A small motor stands in an open socket and must be kept there through knocks, yet come out by hand when it is worn. Measured forward from the motor's rear face, the socket's two outer flats, 17.7 mm apart, each carry a barb 3.4 mm wide and 0.6 to 0.7 mm high whose catching face lies at 20.6 mm, and a stop at 23.4 mm limits anything further forward on one side; behind the face stand a 6.1 mm boss, 2 mm high, and a shaft end 3.6 mm long, which another motor's tail faces closely, so nothing may pass it. On one of the motor's flats, 2.8 mm forward of the rear face, sit two solder tags with 8 mm between them, and a 1 mm lead crosses that flat at 5 mm. The motor weighs 17 g and may be thrown back with 17 N at a 100 g shock; 6,000 a year.

Holding against knocks and opening by hand both ask for a springy loop, so this is a stirrup moulded in nylon 6. Its legs are 7.3 x 1.5 mm, and each has a window that snaps over a barb. One leg passes between the solder tags, and leaves 1.1 mm over the motor's flat for the lead.

Passing the barb spreads a leg by about 0.6 mm over 21 mm of length. That strains it by 3 x 1.5 x 0.6 / (2 x 21²) = 0.3%, which nylon stands many times. Beside the window 3.6 x 1.5 mm remains, and half of 17 N gives 1.6 MPa there. The ends are thickened to 1.9 mm where they bear on the barbs.

Across the tail lies a round plate, 16 mm wide and 1.3 thick. A ring-shaped pad round the motor's boss is made 0.25 mm too high, so the plate bows and presses the motor home, with an estimated 10 N. Plate and outer ring end 2.5 mm behind the motor's face, short of the shaft's end.

The part in CadQuery (millimetres):

```python
"""Motor strap. A stirrup round the motor's tail; each leg has a window for its barb.

z = 0 lies at the legs' free ends, and z runs backward; the motor's rear face is at z = 23.2.
MOTOR_Z, BARB_Z, STRAP_Z and MOTOR_END count from the gearbox's mounting face, 43 forward of the motor's rear face.
"""

import cadquery as cq

UP = (True, True, False)
DRAFT = 0.6
SOCKET_WALL = 1.2
SOCKET_PLAY = 0.2
BARB_Z = 22.4
BARB_L = 1.3
BARB_W = 3.4
MOTOR_Z = 18
MOTOR_FLATS = 15.1
CAN_L, CAP_L = 20, 5
MOTOR_BOSS_D = 6.1
MOTOR_END = MOTOR_Z + CAN_L + CAP_L
SOCKET_FLAT = MOTOR_FLATS / 2 + SOCKET_PLAY / 2 + SOCKET_WALL
STRAP_Z = 19.8
STRAP_GAP, STRAP_PRELOAD = 0.4, 0.25  # a pad is drawn into the motor's cap: the plate bows, and seats the motor with about 10 N
STRAP_L = MOTOR_END + STRAP_GAP - STRAP_Z
STRAP_W, STRAP_T = 7.3, 1.5
STRAP_END_L, STRAP_END_T = BARB_Z - STRAP_Z, 1.9
STRAP_PLATE_D, STRAP_PLATE_T = 16, 1.3
STRAP_RING_D, STRAP_RING_H = 9.4, 0.8
STRAP_WINDOW = (BARB_W + 0.3, BARB_L + 0.1)


def level(z, way, x=0):
    """The plane at a level, facing up or down."""
    return cq.Plane(origin=(x, 0, z), xDir=(1, 0, 0), normal=(0, 0, way))


def drafted(length, width, height, angle=DRAFT):
    """A block extruded from z = 0, its walls leaning in by the draft."""
    return cq.Workplane("XY").rect(length, width).extrude(height, taper=angle)


inside = 2 * SOCKET_FLAT
plate = cq.Workplane(level(STRAP_L, 1))

strap = (
    drafted(inside + 2 * STRAP_T, STRAP_W, STRAP_L + STRAP_PLATE_T)
    .edges(">Z and |Y")
    .fillet(1)
    .union(cq.Workplane("XY").box(inside + 2 * STRAP_END_T, STRAP_W + 0.3, STRAP_END_L, centered=UP))
    .cut(drafted(inside, 2 * STRAP_W, STRAP_L))
    .union(plate.circle(STRAP_PLATE_D / 2).extrude(STRAP_PLATE_T))
    .union(plate.circle(STRAP_RING_D / 2).extrude(STRAP_PLATE_T + STRAP_RING_H))
    .union(plate.circle(MOTOR_BOSS_D / 2 + 1.1).extrude(-(STRAP_GAP + STRAP_PRELOAD)))
)
strap = (
    strap.copyWorkplane(cq.Workplane(level(STRAP_L - STRAP_GAP - STRAP_PRELOAD, -1)))
    .pushPoints([(0, 0)])
    .cskHole(MOTOR_BOSS_D + 0.1, MOTOR_BOSS_D + 0.6, 90)
)

result = strap.cut(cq.Workplane(level(STRAP_END_L, 1)).box(2 * inside, *STRAP_WINDOW, centered=UP))
```
